This roof cover closes a delivery robot between its nose and its lid, under the sensor turret; 100 a year. Measure forward from the lid's front edge and up from the inner shelf. The roof line is level 57 mm behind the lid's edge, 75 mm up, falls forward from there on a 900 mm radius, and is 560 mm wide at the lid with 56 mm edge radii; toward the nose each side closes in by 2.6 degrees. The nose's edge is 127 mm forward across the top and rakes back to 110 mm at shelf height; foam 2.7 mm thick seals that joint. Over the middle 240 mm the turret's apron takes the nose's place, 126 mm forward, with 1.5 mm foam. Below the cover, side inserts end 1 mm under shelf height. A 2 mm switching strip goes on the cover's rear edge and needs 4 mm of air to the lid. Two pillars, 54 mm high, stand 93 mm forward and 135 mm to each side, with M5 threads. The turret needs a level seat 57 mm up, 320 mm wide, from 60 to 125 mm forward. Rain and sun act on it; the pillars take the turret's loads.

A broad, thin, curved cover at 100 a year suits forming from sheet. ASA stands up to sun, and 3 mm is enough because the pillars carry the turret.

The roof curves but the turret needs a level seat, so I press in a flat well 57 mm above the shelf and 396 mm wide, with 40 degree ramps round it. At its rear it is about 11 mm deep; toward the nose, beside the turret, it runs out into the falling roof. The wall's underside then lands on the pillars at 54 mm, and two 5.5 mm holes let the turret's screws clamp it there. The well is skimmed after forming, so that the turret's gasket meets a flat face. From 122 mm forward the roof's own curve lies under 57 mm, and at the front edge it would be 0.6 mm low, where the gasket would lose its squeeze. So over the turret's 320 mm the well's floor runs on level at 57 mm to the front edge, and slopes down to the roof at each side. The edge stands 0.6 mm above the roof line there, and its lower half still presses the joint's foam.

The side walls lean in by 2.6 degrees to leave the tool. The front edge stops 2 mm short of the nose, which squeezes the 2.7 mm foam by a quarter. It stops 1 mm short of the turret's apron, which squeezes the 1.5 mm foam there by a third. The rear edge is 6 mm from the lid: strip plus air. Its raked corners are routed, and then it is painted.

The model, in CadQuery:

```python
"""Cowl. Forward is -y: the lid's front edge lies at y = -157, and the top of the inner shelf at z = 540."""

import math
import cadquery as cq

SIDES = (-1, 1)
HALF = 280
NOSE_Y = -450
ROOF_Z = 615
WALL = 3
GAP = 2
ROOF_R, SLOPE_Y, SLOPE_R = 56, -100, 900
SEAM_Y = -160
TOP_SEAM_Y = -284
LID_Z = 540
NOSE_DRAFT = 2.6
LID_DRAFT = 2.6
RAMP = 40
INSERT_Z = 437
INSERT_FOOT_Y = -220
SHOULDER_Z = 576
DECK_WELL_W, DECK_WELL_Y, DECK_WELL_Z = 396, -212, 597
APRON_Y = -412
POD_END = 160  # half the turret's width
PILLAR_X = 135
PILLAR_Y = -250
PINCH_STRIP = (5, 2)
COWL_END = SEAM_Y - GAP / 2 - PINCH_STRIP[1]
CLEAR = {3: 3.4, 4: 4.5, 5: 5.5, 6: 6.6, 8: 9, 12: 12.5}


def tan(degrees):
    return math.tan(math.radians(degrees))


TURRET_SCREWS = [(s * PILLAR_X, PILLAR_Y) for s in SIDES]


def skin(inset):
    """The stretch of the body round the cowl, inset from its outside. Its sides close in ahead of the seam and lean in."""
    depth = 60  # below LID_Z, where the sides have their nominal width
    spread = depth * tan(LID_DRAFT) / math.cos(math.radians(NOSE_DRAFT))
    front, back = [
        (HALF - inset + (y - SEAM_Y) * tan(NOSE_DRAFT) + spread, y) for y in (TOP_SEAM_Y - 60, SLOPE_Y)
    ]
    roof = (
        cq.Workplane("YZ")
        .center(SLOPE_Y, ROOF_Z - SLOPE_R)
        .circle(SLOPE_R - inset)
        .extrude(2 * HALF, both=True)
    )
    return (
        cq.Workplane("XY", origin=(0, 0, LID_Z - depth))
        .polyline([(-front[0], front[1]), front, back, (-back[0], back[1])])
        .close()
        .extrude(ROOF_Z + 20 - LID_Z + depth, taper=LID_DRAFT)
        .intersect(roof)
        .edges()
        .filter(lambda e: abs(e.Center().x) > HALF / 2 and e.Center().z > LID_Z + 30)
        .fillet(ROOF_R - inset)
    )


def rounded(width, length, radius):
    return cq.Sketch().rect(width, length).vertices().fillet(radius).reset()


def dent(inset):
    """The turret's well: a flat floor with ramps round it."""
    low, high = [
        rounded(DECK_WELL_W + 2 * g, DECK_WELL_Y - APRON_Y + 2 * g, 16 + g)
        for g in (inset * tan(RAMP / 2), inset * tan(RAMP / 2) + 30 / tan(RAMP))
    ]
    return (
        cq.Workplane("XY", origin=(0, (APRON_Y + DECK_WELL_Y) / 2, DECK_WELL_Z - inset))
        .placeSketch(low, high.moved(cq.Location((0, 0, 30))))
        .loft(ruled=True)
    )


def shoulder(inset):
    """The roof with the flat well that the turret's crossbar stands in."""
    # Near the front edge the roof falls below the well's floor: this fills it up under the turret, and the dent levels it
    top, foot = [
        (POD_END - inset * tan(RAMP / 2) - h / tan(RAMP), DECK_WELL_Z - inset + h) for h in (5, -5)
    ]
    fill = (
        cq.Workplane("XZ", origin=(0, TOP_SEAM_Y + 10, 0))
        .polyline([(-foot[0], foot[1]), foot, top, (-top[0], top[1])])
        .close()
        .extrude(10)
    )
    return skin(inset).union(fill).cut(dent(inset))


# From the side: what the nose leaves to the side inserts and the cowl
notch = (
    cq.Workplane("YZ")
    .polyline([
        (INSERT_FOOT_Y, INSERT_Z),
        (SLOPE_Y, INSERT_Z),
        (SLOPE_Y, ROOF_Z + 20),
        (TOP_SEAM_Y, ROOF_Z + 20),
        (TOP_SEAM_Y, SHOULDER_Z),
    ])
    .close()
    .offset2D(-GAP)
    .extrude(HALF + 9, both=True)
)
band = cq.Workplane("XY").box(
    2 * (HALF + 9), COWL_END - NOSE_Y, ROOF_Z + 9 - LID_Z, centered=(True, False, False)
).translate((0, NOSE_Y, LID_Z))

screw_holes = (
    cq.Workplane("XY", origin=(0, 0, DECK_WELL_Z + 4))
    .pushPoints(TURRET_SCREWS)
    .circle(CLEAR[5] / 2)
    .extrude(-8)
)

result = (
    notch.intersect(band)
    .intersect(shoulder(0))
    .cut(shoulder(WALL))
    .cut(screw_holes)
)
```
